A servo motor's stator core is a stack of identical sheets, 132 to a height of 46.2 mm. Design the sheet. Datum: the motor axis, X through a tooth.

- Rotor: 42 mm across, ten magnet poles, 0.5 mm air gap, up to 6000 r/min.
- Twelve coils, one to a tooth, each 66 turns of 0.68 mm wire, wound in place by a needle. The needle needs a 1.8 mm lane between two linings of 0.25 mm.
- Resin body around the core: 80 mm square, corners cut back to 25.5 mm from each centre line; 1.5 mm of resin on the flats.
- M4 tie screws pass at (−35.5, 21.5) and quarter turns, in resin.
- End insulators press 2.08 mm pegs in at (±36, ±11.5); a 3 mm earth rod presses in at (−19.8, 34.8).
- The stack must hold together before winding.
- 3,960,000 sheets a year.

Ten poles at 6000 r/min reverse the flux at 500 Hz, so the 0.35 mm sheet is a low-loss grade, M270-35A, stamped in a progressive die.

The bore is 43. Teeth are 6 mm wide, and the slot mouths 2.3 mm: the lane plus two linings. Slots reach out to 34.4 mm, which leaves 3.6 mm of yoke at the corner channels, more than half a tooth.

The peg holes sit behind slots, where the yoke is wide, because a hole in a tooth's root would choke its flux. The rod's hole is 2.94, so the rod bites. Round reliefs of 3.8 mm radius keep resin around the tie screws.

Eight half-shears, 0.2 mm high, lock each sheet to the next in the die. With all sheets alike, they would lock each core to the next one too. So one sheet in every 132 has eight 2 mm holes right through in place of its half-shears: the end sheet on the side to which the half-shears point. Its holes take its neighbour's half-shears, and it has none of its own to enter the next core. The die needs punches that pierce these holes in that sheet only. The model builds it as `end_sheet`, and the sheet for the other 131 places as `result`. A shallow groove on each flat takes a laser seam.

The model, in CadQuery:

```python
"""Stator lamination."""

import math
import cadquery as cq

SIDE = 80
HALF = SIDE / 2
FLAT = 25.5  # half the width of a flat, between two corner channels
CHANNEL_DRAFT = 1
TIE_AT = (-35.5, 21.5)  # the other three follow at quarter turns
TEETH = 12  # the first tooth lies along X
HALF_PITCH = 180 / TEETH
STATOR_OD, STATOR_BORE, CORE_CHANNEL_R = 77, 43, 9.5
CORE_EDGE_R = 2
STATOR_SHEET = 0.35
TOOTH_W, TIP_BACK, SLOT_BACK, SLOT_R = 6, STATOR_BORE / 2 + 1, 34.4, 0.4
TIE_RELIEF_R = 3.8
DIMPLE_AT, DIMPLE_D, DIMPLE_H = (15, 35.8), 2, 0.2  # eight half-shears lock each sheet to the next in the die
WELD_GROOVE_W, WELD_GROOVE_DEPTH = 2.4, 0.6  # for a laser seam down each flat
LINER_T = 0.25
NEEDLE_LANE = 1.8  # stays open between two coils, up to the yoke
SLOT_MOUTH = NEEDLE_LANE + 2 * LINER_T
PEG_AT = (36, 11.5)
PEG_HOLE = 2
ROD_AT = (-19.8, 34.8)
ROD_D = 3
ROD_GRIP = 0.06


def tan(degrees):
    return math.tan(math.radians(degrees))


def turned(point, degrees):
    c, s = math.cos(math.radians(degrees)), math.sin(math.radians(degrees))
    return point[0] * c - point[1] * s, point[0] * s + point[1] * c


def quarters(point):
    return [turned(point, 90 * k) for k in range(4)]


def mirrored(points):
    """One side of an outline that is symmetric about X, and then the other."""
    return [*points, *[(x, -y) for x, y in points[::-1]]]


def cut_around(body, tool, count, start=0):
    """Cut a tool from the body at equal turns about Z."""
    for k in range(count):
        body = body.cut(tool.rotate((0, 0, 0), (0, 0, 1), start + 360 / count * k))
    return body


DIMPLES = [point for way in (1, -1) for point in quarters((DIMPLE_AT[0] * way, DIMPLE_AT[1]))]
PEGS = mirrored([(PEG_AT[0] * way, PEG_AT[1]) for way in (1, -1)])


def channel():
    """One corner channel, widened by the wall of resin between the frame and the core."""
    wall = HALF - STATOR_OD / 2
    reach = HALF - FLAT
    lean = reach * tan(CHANNEL_DRAFT)
    draft = math.atan2(2 * lean, 2 * reach - lean)
    shift = wall / (math.cos(draft) + math.sin(draft))
    return (
        cq.Workplane("XY")
        .polyline([
            (FLAT + lean, FLAT + lean),
            (FLAT + 2 * reach, FLAT - lean),
            (FLAT + 2 * reach, FLAT + 2 * reach),
            (FLAT - lean, FLAT + 2 * reach),
        ])
        .close()
        .extrude(STATOR_SHEET)
        .edges("|Z")
        .edges(cq.selectors.NearestToPointSelector((FLAT, FLAT, STATOR_SHEET / 2)))
        .fillet(CORE_CHANNEL_R)
        .translate((-shift, -shift, 0))
    )


def on_flat(edge):
    c = edge.Center()
    return max(abs(c.x), abs(c.y)) > STATOR_OD / 2 - 0.01


def on_tie_relief(edge):
    c = edge.Center()
    return any(abs(math.dist((c.x, c.y), tie) - TIE_RELIEF_R) < 0.01 for tie in quarters(TIE_AT))


def core():
    """The core follows the frame inside a wall of resin, which keys it, and makes way for the tie screws."""
    body = cq.Workplane("XY").rect(STATOR_OD, STATOR_OD).extrude(STATOR_SHEET)
    body = cut_around(body, channel(), 4).edges("|Z").filter(on_flat).fillet(CORE_EDGE_R)
    ties = cq.Workplane("XY").pushPoints(quarters(TIE_AT)).circle(TIE_RELIEF_R).extrude(STATOR_SHEET)
    body = body.cut(ties).edges("|Z").filter(on_tie_relief).fillet(1)
    groove = (
        cq.Workplane("XY")
        .center(STATOR_OD / 2, 0)
        .rect(2 * WELD_GROOVE_DEPTH, WELD_GROOVE_W)
        .extrude(STATOR_SHEET)
        .edges("|Z")
        .fillet(SLOT_R)
    )
    return cut_around(body, groove, 4)


def slot():
    """One slot, with its mouth running out into the bore."""
    flank, cos = TOOTH_W / 2, math.cos(math.radians(HALF_PITCH))
    side = [
        (SLOT_BACK, SLOT_BACK * tan(HALF_PITCH) - flank / cos),
        turned((TIP_BACK, -flank), HALF_PITCH),
        (TIP_BACK / cos - SLOT_MOUTH / 2 * tan(HALF_PITCH), SLOT_MOUTH / 2),
        (STATOR_BORE / 2 - 1.5, SLOT_MOUTH / 2),
    ]
    return (
        cq.Workplane("XY")
        .polyline(mirrored(side))
        .close()
        .extrude(STATOR_SHEET)
        .edges("|Z")
        .filter(lambda e: e.Center().x > STATOR_BORE / 2)
        .fillet(SLOT_R)
    )


def discs(points, d, height):
    return cq.Workplane("XY").pushPoints(points).circle(d / 2).extrude(height)


blank = core().cut(discs([(0, 0)], STATOR_BORE, STATOR_SHEET))
blank = cut_around(blank, slot(), TEETH, HALF_PITCH)
blank = blank.cut(discs(PEGS, PEG_HOLE, STATOR_SHEET))
blank = blank.cut(discs([ROD_AT], ROD_D - ROD_GRIP, STATOR_SHEET))

dimples = discs(DIMPLES, DIMPLE_D, DIMPLE_H)
result = blank.cut(dimples).union(dimples.translate((0, 0, STATOR_SHEET)))
```
